A glowing band between the skirt and the bell-shaped cover of a delivery robot shows people that it is active. Heights are from the floor, in mm.
- Sits on eight M4 standoffs whose tops are at 240, on radius 218, at 22° and 52° to either side of straight ahead and of straight behind.
- The skirt below ends at 239.7, with an outer radius of 239, and slides out from under this part.
- The bell above ends at 254 and has an inside radius of 235 there. It hangs from elsewhere; this part must centre it without carrying it.
- The light comes from a self-adhesive LED strip, 475 long, 8 high and 2.4 thick, which must shine outward over the front 120°.
- No lamp or screw may show.
- Wiped with disinfectant. Yearly need: 2,000.

The ring has to glow and to hold, so I mould it in one piece from a clear copolyester for medical parts, Eastman Tritan MX711, with a diffusing additive. It is tough enough for screws. So is polycarbonate, but many disinfectants crack its common grades where they are strained, as round a tight screw; this copolyester withstands them much better. No plastic is proof against them all, and the brief doesn't name those in use, so I check them against the maker's ratings before the ring is ordered.

A 2.5 mm flange reaches inward to radius 211 and takes the eight screws, hidden under the bell. The visible band stands on its outer edge: radius 237, 4 mm thick, up to 253.2. That leaves 0.8 mm under the bell, so no weight comes onto it. A thin spigot rises 2.6 mm further, inside the bell's foot, and centres it.

The strip is stuck to a second, inner wall, which covers only the front 121°. At radius 227 the strip's 475 mm make about 120°. Its lamps then face outward with about 3.6 mm of air before the band, which helps to blend the single lamps.

All walls stand up from the flange with a slight taper, so the mould opens straight up and down.

CAD program (FreeCAD, mm):

```python
"""Light ring, moulded from a diffusing copolyester that withstands disinfectants better than polycarbonate."""

import math
import FreeCAD as App
import Part
from FreeCAD import Vector

SIDES = (-1, 1)
CLEAR = {3: 3.4, 4: 4.5, 5: 5.5, 6: 6.6, 8: 9}  # ISO 273 medium
RING_Z = 240
RIM_SCREW_R = 218
RIM_BEARINGS = (22, 52)
BELL_FOOT = 254
LIGHT_R, LIGHT_BORE, FLANGE_TOP, LIGHT_ARC = 237, 233, RING_Z + 2.5, 120
STRIP_R = 227
Z_AXIS = Vector(0, 0, 1)


def outline(corners):
    """A closed face through the corners (r, z)."""
    points = [Vector(r, 0, z) for r, z in corners]
    return Part.Face(Part.makePolygon(points + points[:1]))


def turned(corners):
    """A body of revolution about z, from corners (r, z)."""
    return outline(corners).revolve(Vector(), Z_AXIS, 360)


def polar(r, bearing):
    return r * math.sin(math.radians(bearing)), -r * math.cos(math.radians(bearing))


RIM_SCREWS = [(sx * polar(RIM_SCREW_R, b)[0], sy * polar(RIM_SCREW_R, b)[1]) for sy in (1, -1) for sx in SIDES for b in RIM_BEARINGS]


def light_arc(section, arc):
    """A section (r, z) led round the front of the light ring."""
    body = outline(section).revolve(Vector(), Z_AXIS, arc)
    return body.rotated(Vector(), Z_AXIS, -90 - arc / 2)


shoulder = BELL_FOOT - 0.8  # leaves 0.8 under the bell, which hangs from elsewhere; the spigot only centres it
ring = turned([(RIM_SCREW_R - 7, RING_Z), (LIGHT_R + 0.3, RING_Z), (LIGHT_R, shoulder), (234.5, shoulder), (234.2, shoulder + 2.6),
               (LIGHT_BORE + 0.2, shoulder + 2.6), (LIGHT_BORE, FLANGE_TOP), (RIM_SCREW_R - 6.9, FLANGE_TOP)])
bore_foot = [e for e in ring.Edges if isinstance(e.Curve, Part.Circle)
             and abs(e.Curve.Radius - LIGHT_BORE) < 0.01 and abs(e.Curve.Center.z - FLANGE_TOP) < 0.01]
ring = ring.makeFillet(0.5, bore_foot)

rib = light_arc([(STRIP_R - 1.9, RING_Z + 1), (STRIP_R + 0.1, RING_Z + 1), (STRIP_R - 0.1, shoulder), (STRIP_R - 1.7, shoulder)], LIGHT_ARC + 1)  # carries the strip
holes = [Part.makeCylinder(CLEAR[4] / 2, 4, Vector(x, y, FLANGE_TOP), Vector(0, 0, -1)) for x, y in RIM_SCREWS]

result = ring.fuse(rib).removeSplitter().cut(holes)
Part.show(result)
```
